One pin does three jobs in this switch: two links push it, it turns the main shaft through a pair of lever plates, and latches catch it in the open position. It lies parallel to the shaft, 50 mm off its axis.

From the housing's face forward it meets:
- rear lever plate, 40 to 45 mm, bore 10
- two links, 45.3 to 50.3 and 50.6 to 55.6 mm, bore 12, which swing on it
- front lever plate, 95 to 100 mm, bore 14
- latch hooks, 103 to 107 and 113 to 117 mm, with round seats of 8 mm radius

The lever is already on its shaft when the pin goes in, from the front. The pin must sit tight in both plates and keep the links in place. A fixed plate begins at 118 mm.

We estimate 5.1 kN from a link and 5.9 kN from a hook, both to be tested, over 8,000 operations. The joints are greased. Yearly number: 2,000.

The worst load comes from the farther hook, which pulls 17.5 mm beyond the middle of the front plate. On 14 mm that is 5,900 × 17.5 / 269 = 384 MPa; a pin of 10 mm all along would see over 1,000. So the front is thick, and the steel is 42CrMo4, turned, hardened and ground.

From there the pin steps down toward the rear, so it can be pushed in from the front through everything. The front seat is Ø14.04 and the rear one Ø10.04, both 0.04 mm over their holes. Between the plates the pin is Ø13.8, which slips through the front hole and leaves only the last stretch to be pressed.

The links run on a ground Ø11.92 journal, with 0.08 mm of play. It ends in a shoulder at 55.9 mm, which keeps both links against the rear plate with 0.9 mm to spare and needs no clip.

The pin ends at 117 mm, level with the far hook and 1 mm short of the fixed plate.

CAD program (CadQuery, mm):

```python
"""Main pin. It is pressed through the front cheek and both links into the rear cheek; the latches catch its front end."""

import cadquery as cq

RUN = 0.08
TIGHT = 0.04
MIDDLE_DEPTH = 118
LEVER_T = 5
MAIN_CHEEK_DEPTHS = (40, 95)
SECTOR_DEPTH = 56
MAIN_PIN_D = 14
LINK_PIN_D = 12
PIN_SEAT_D = 10


def stepped(start, *steps):
    """A turned body along z from start; each step is (diameter, the z at which it ends)."""
    points, z = [(0, start)], start
    for diameter, end in steps:
        points += [(diameter / 2, z), (diameter / 2, end)]
        z = end
    return cq.Workplane("XZ").polyline(points + [(0, z)]).close().revolve(360, (0, 0), (0, 1))


rear, front = MAIN_CHEEK_DEPTHS
pin = stepped(
    rear, (PIN_SEAT_D + TIGHT, rear + LEVER_T), (LINK_PIN_D - RUN, SECTOR_DEPTH - 0.1), (MAIN_PIN_D - 0.2, front),
    (MAIN_PIN_D + TIGHT, MIDDLE_DEPTH - 1),
)
pin = pin.faces("<Z or >Z").edges("%CIRCLE").chamfer(0.5)

result = pin
```
